A small headrest completes each seat in a display model's cabin.

- Datum: the middle of the backrest's top edge. The backrest is 69 mm wide and 8 mm thick.
- Two steel pins, 3 mm in diameter, stand 9.8 mm out of that edge, 10 mm either side of the datum and midway through the backrest's thickness.
- 3.6 mm of each pin should stay visible, as on a car seat.
- The headrest is glued to the pins and carries no load beyond handling during assembly.
- It is seen from the front, indoors. Ten a year.

With 3.6 mm of pin showing, 6.2 mm is left to hold the headrest, and that sets the depth of its two holes. They are drilled to 3.2 mm so that glue fits round the pins.

The block is 42 mm wide, 15 mm high and 6 mm thick, which leaves 1.4 mm of material before and behind each hole. It is printed solid in PLA, lying on its back, so the visible front is the top of the print. The front edge is rounded by 1.2 mm. The back edge has a 0.8 mm chamfer instead, which prints cleanly from the bed. Corners of 5 mm radius give it the look of a cushion.

The model, in OpenSCAD:

```openscad
// Headrest.

$fn = 96;

LEAD_IN = 0.4;
SLIP = 0.1;
EDGE = 0.8;
HEADREST = [42, 15, 6];
HEADREST_GAP = 3.6;
HEADREST_POSTS = 20;
HEADREST_POST_D = 3;
HEADREST_POST_L = 16;
POST_HOLE = (HEADREST_POST_L - HEADREST_GAP) / 2;

width = HEADREST[0];
height = HEADREST[1];
thick = HEADREST[2];
corner_r = 5;
top_r = 1.2;
eps = 0.01;

// A round hole from the origin up along z.
module bore(d, depth) {
    translate([0, 0, -eps])
        cylinder(d = d, h = depth + eps);
}

// The chamfer at the mouth of a hole.
module lead_in(d) {
    translate([0, 0, -eps])
        cylinder(r1 = d / 2 + LEAD_IN + eps, r2 = d / 2, h = LEAD_IN + eps);
}

// A round hole with a lead-in.
module socket(d, depth) {
    bore(d, depth);
    lead_in(d);
}

// One corner of the pad: chamfered below, rounded above.
module corner() {
    rotate_extrude()
        polygon(concat(
            [[0, -thick / 2],
             [corner_r - EDGE, -thick / 2],
             [corner_r, -thick / 2 + EDGE]],
            [for (a = [0:5:90])
                [corner_r - top_r + top_r * cos(a),
                 thick / 2 - top_r + top_r * sin(a)]],
            [[0, thick / 2]]
        ));
}

module pad() {
    hull()
        for (x = [-1, 1], y = [-1, 1])
            translate([x * (width / 2 - corner_r), y * (height / 2 - corner_r), 0])
                corner();
}

difference() {
    translate([0, HEADREST_GAP + height / 2, 0])
        pad();
    for (s = [1, -1])
        translate([s * HEADREST_POSTS / 2, HEADREST_GAP, 0])
            rotate([-90, 0, 0])
                socket(HEADREST_POST_D + 2 * SLIP, POST_HOLE);
}
```
